The forearm of a welding robot needs a straight member between two end fittings whose shoulders stand 213 mm apart. Each fitting has a spigot of 54.9 mm diameter, 25 mm long, for bonding, and two opposed 4 mm pins 12 mm from its shoulder; the pins at both ends lie in one plane. A hose holder with a 60 mm bore clamps round the outside, 59 mm from one end. Power and bus cores run through the middle. The elbow's brake can bend the member with 154 N m. Low weight counts, as the shoulder carries it. Yearly quantity: 200.

The holder fixes the outside at 60 mm and the spigots the inside of the ends, so wall and material are what is left to choose. Drawn 6061-T6 tube with a 3 mm wall is light and needs no work outside but anodising.

Its 54 mm bore is opened to 55 mm at both ends, 26 mm deep. That gives a true seat with 0.05 mm for glue all round, and 1 mm beyond the spigot for what is squeezed out. A short taper leads back to the drawn bore.

The bored ends are the weakest section: 154,000 / 6,230 = 25 MPa, or about 27 across the pin holes, even if the spigots bore nothing. Four reamed 4 mm holes take the pins, which clock the two fittings to each other while the glue cures.

The model, in FreeCAD:

```python
"""Forearm tube."""

import FreeCAD as App
import Part
from FreeCAD import Vector

EDGE = 0.5  # lead-in on turned corners
PIN_FIT = 0.02  # a dowel's hole is reamed this much under to hold it, and this much over to take it
FOREARM = 377
JOINT_GAP = 1  # between a housing's front face and the next link
SMALL_PORT_L = 65
SMALL_FLARE = 6  # cone at the end of a link tube
FORE_TUBE = (60, 3, 55)
SPIGOT_L = 25
FLARE_RIM = 2
TUBE_PIN, TUBE_PIN_Z = (4, 6), 12  # two at each end of a link tube clock its flare while the glue sets, and lock it
ELBOW_REACH = 82
FORE_SPAN = FOREARM - ELBOW_REACH - SMALL_PORT_L - JOINT_GAP


def tube_section(tube, length):
    """Half section about z through (diameter, z) points, with a lead-in on each square outside corner."""
    d, wall, bore = tube
    seat = SPIGOT_L + 1
    points = [
        (bore, EDGE), (bore + 2 * EDGE, 0),
        (d - 2 * EDGE, 0), (d, EDGE),
        (d, length - EDGE), (d - 2 * EDGE, length),
        (bore + 2 * EDGE, length), (bore, length - EDGE),
        (bore, length - seat), (d - 2 * wall, length - seat - 1),
        (d - 2 * wall, seat + 1), (bore, seat),
    ]
    corners = [Vector(diameter / 2, 0, z) for diameter, z in points]
    return Part.Face(Part.makePolygon(corners + corners[:1]))


FORE_L = FORE_SPAN - 2 * (FLARE_RIM + SMALL_FLARE)


def make_forearm_tube():
    tube = tube_section(FORE_TUBE, FORE_L).revolve(Vector(0, 0, 0), Vector(0, 0, 1), 360)
    d = FORE_TUBE[0]
    for z in (TUBE_PIN_Z, FORE_L - TUBE_PIN_Z):
        # one drilling across the tube makes both pin holes
        hole = Part.makeCylinder((TUBE_PIN[0] + PIN_FIT) / 2, d + 2, Vector(0, -d / 2 - 1, z), Vector(0, 1, 0))
        tube = tube.cut(hole)
    return tube


result = make_forearm_tube()
Part.show(result)
```
